This shaft carries a stepper motor's rotor and drives the customer's coupling. z runs back from the mounting face.

- Outside: 14 mm h7 to z −37, with two flats at right angles, 1 mm deep, over the last 25 mm.
- Bearings: bore 17 mm at z 4.5 to 16.5, bore 15 mm at z 134.5 to 145.5. Their inner rings are 24.4 and 21.4 mm outside, and nothing may rub on the shields, whose bores are 0.5 mm wider than that.
- Rotor: steel cores with 22 mm bores and keys 3.9 mm wide reaching in to radius 9.8, slid on from the rear, z 23 to 131. Axially magnetised rings sit between them, so the shaft must not carry flux.
- End cap floor: z 147.5, to be met after about 0.4 mm of travel.

Loads are 10.5 N m, 220 N sideways at z −20 and 60 N lengthwise. The rotor's rim is ground on this shaft.

A magnetic shaft would short the rings through their bores, so I use 303 stainless, which is also easy to turn. It is strong enough: a 12 mm circle that fits inside both flats sees 31 MPa of shear at 10.5 N m.

The largest diameter is a 24 mm collar from z 16.5 to 23. The cores stack against its back, and its front pushes only on the bearing's 24.4 mm inner ring. Behind it the seat is 21.95 mm, a slip fit with room for adhesive. A small bevel brings the rear shoulder down to 21.45 mm, which keeps it off the shield.

The keyway is 4 mm wide and 1.5 mm deep. It runs out over the smaller rear journal, so keyed cores slide straight on. Both journals are ground 0.01 mm over the bearing bores, with relief grooves at their shoulders for the wheel. Centre holes in both ends serve that grinding and the rotor's. The shaft ends at z 147.1.

CAD program (FreeCAD, mm):

```python
"""Shaft."""

from math import radians, sqrt, tan

import FreeCAD as App
import Part
from FreeCAD import Vector

FRONT_L, STACK_L, REAR_L = 19, 116, 16
STACK_END = FRONT_L + STACK_L
BODY_L = STACK_END + REAR_L
SHAFT_D = 14
SHAFT_OUT = 37
FLAT_L = 25
FLAT_DEPTH = 1
CENTRE_D, EDGE = 2.8, 0.4
REGISTER_L = 4
RELIEF_L, RELIEF_DEPTH = 1.2, 0.25
FRONT_BEARING, FRONT_SEAT = (17, 40, 12, 24.4), 4.5  # 6203
REAR_BEARING, REAR_SEAT = (15, 35, 11, 21.4), 3.5  # 6202
JOURNAL_FIT = 0.01  # interference
WAVE_H = 2
END_STOP = 0.4
REAR_BEARING_AT = BODY_L - REAR_SEAT - WAVE_H - REAR_BEARING[2]
CORE_BORE = 22
KEY_W = 4
KEYWAY_DEPTH = 1.5
BOND_PLAY = 0.05
POLE_AT = FRONT_L + REGISTER_L
SEAT_R, FRONT_R, REAR_R = (CORE_BORE - BOND_PLAY) / 2, (FRONT_BEARING[0] + JOURNAL_FIT) / 2, (REAR_BEARING[0] + JOURNAL_FIT) / 2
STEP_AT, STEP_R, COLLAR_R = FRONT_SEAT - 0.3, 0.8, 12
COLLAR_AT, SEAT_TO, SHAFT_END = FRONT_SEAT + FRONT_BEARING[2], REAR_BEARING_AT, BODY_L - REAR_SEAT - END_STOP


def relief(r, z, way):
    """Undercut of a round of radius r that runs along way into a shoulder at z."""
    return [(r, z - way * RELIEF_L), (r - RELIEF_DEPTH, z - way * (RELIEF_L - 2 * RELIEF_DEPTH)), (r - RELIEF_DEPTH, z)]


def shaft_profiles(stock=0):
    """Each end of the shaft, from its tip to the collar; stock lies on the journals, which are ground."""
    def shoulder(r, top, z, way, stock):
        start, *groove = relief(r, z, way)
        return [(r + stock, start[1] - way * 2 * stock), *groove, (top - RELIEF_DEPTH, z), (top, z + way * RELIEF_DEPTH)]
    front = [(SHAFT_D / 2 - EDGE, -SHAFT_OUT), (SHAFT_D / 2, EDGE - SHAFT_OUT), (SHAFT_D / 2, STEP_AT), (FRONT_R - EDGE, STEP_AT),
             (FRONT_R + stock, STEP_AT + EDGE + stock), *shoulder(FRONT_R, COLLAR_R, COLLAR_AT, 1, stock)]
    rear = [(REAR_R - EDGE, SHAFT_END), (REAR_R + stock, SHAFT_END - EDGE - stock), *shoulder(REAR_R, SEAT_R, SEAT_TO, -1, stock),
            *shoulder(SEAT_R, COLLAR_R, POLE_AT, -1, 0)]
    return front, rear


front, rear = shaft_profiles()
centre = CENTRE_D / 2 / tan(radians(30))

# The step's corner, front[2], is rounded with STEP_R
fillet_x, fillet_z = SHAFT_D / 2 + STEP_R, STEP_AT - STEP_R
fillet_start = Vector(SHAFT_D / 2, 0, fillet_z)
fillet_mid = Vector(fillet_x - STEP_R / sqrt(2), 0, fillet_z + STEP_R / sqrt(2))
fillet_end = Vector(fillet_x, 0, STEP_AT)
outline = [*front[3:], *rear[::-1], (CENTRE_D / 2, SHAFT_END), (0, SHAFT_END - centre),
           (0, centre - SHAFT_OUT), (CENTRE_D / 2, -SHAFT_OUT), *front[:2]]
lines = Part.makePolygon([fillet_end, *[Vector(r, 0, z) for r, z in outline], fillet_start])
profile = Part.Wire([Part.Arc(fillet_start, fillet_mid, fillet_end).toShape(), *lines.Edges])
shaft = Part.Face(profile).revolve(Vector(0, 0, 0), Vector(0, 0, 1), 360)

# Two flats, square to each other
flat_at = SHAFT_D / 2 - FLAT_DEPTH
shaft = shaft.cut(Part.makeBox(2 * FLAT_DEPTH, SHAFT_D, FLAT_L, Vector(flat_at, -SHAFT_D / 2, -SHAFT_OUT)))
shaft = shaft.cut(Part.makeBox(SHAFT_D, 2 * FLAT_DEPTH, FLAT_L, Vector(-SHAFT_D / 2, flat_at, -SHAFT_OUT)))

# Keyway, round at its blind end and open at the rear of the seat
key_x, key_to = SEAT_R - KEYWAY_DEPTH, SEAT_TO + KEY_W / 2
key_left, key_right = Vector(key_x, -KEY_W / 2, POLE_AT), Vector(key_x, KEY_W / 2, POLE_AT)
key_round = Part.Arc(key_left, Vector(key_x, 0, POLE_AT - KEY_W / 2), key_right).toShape()
key_sides = Part.makePolygon([key_right, Vector(key_x, KEY_W / 2, key_to), Vector(key_x, -KEY_W / 2, key_to), key_left])
keyway = Part.Face(Part.Wire([key_round, *key_sides.Edges])).extrude(Vector(COLLAR_R, 0, 0))

result = shaft.cut(keyway)
Part.show(result)
```
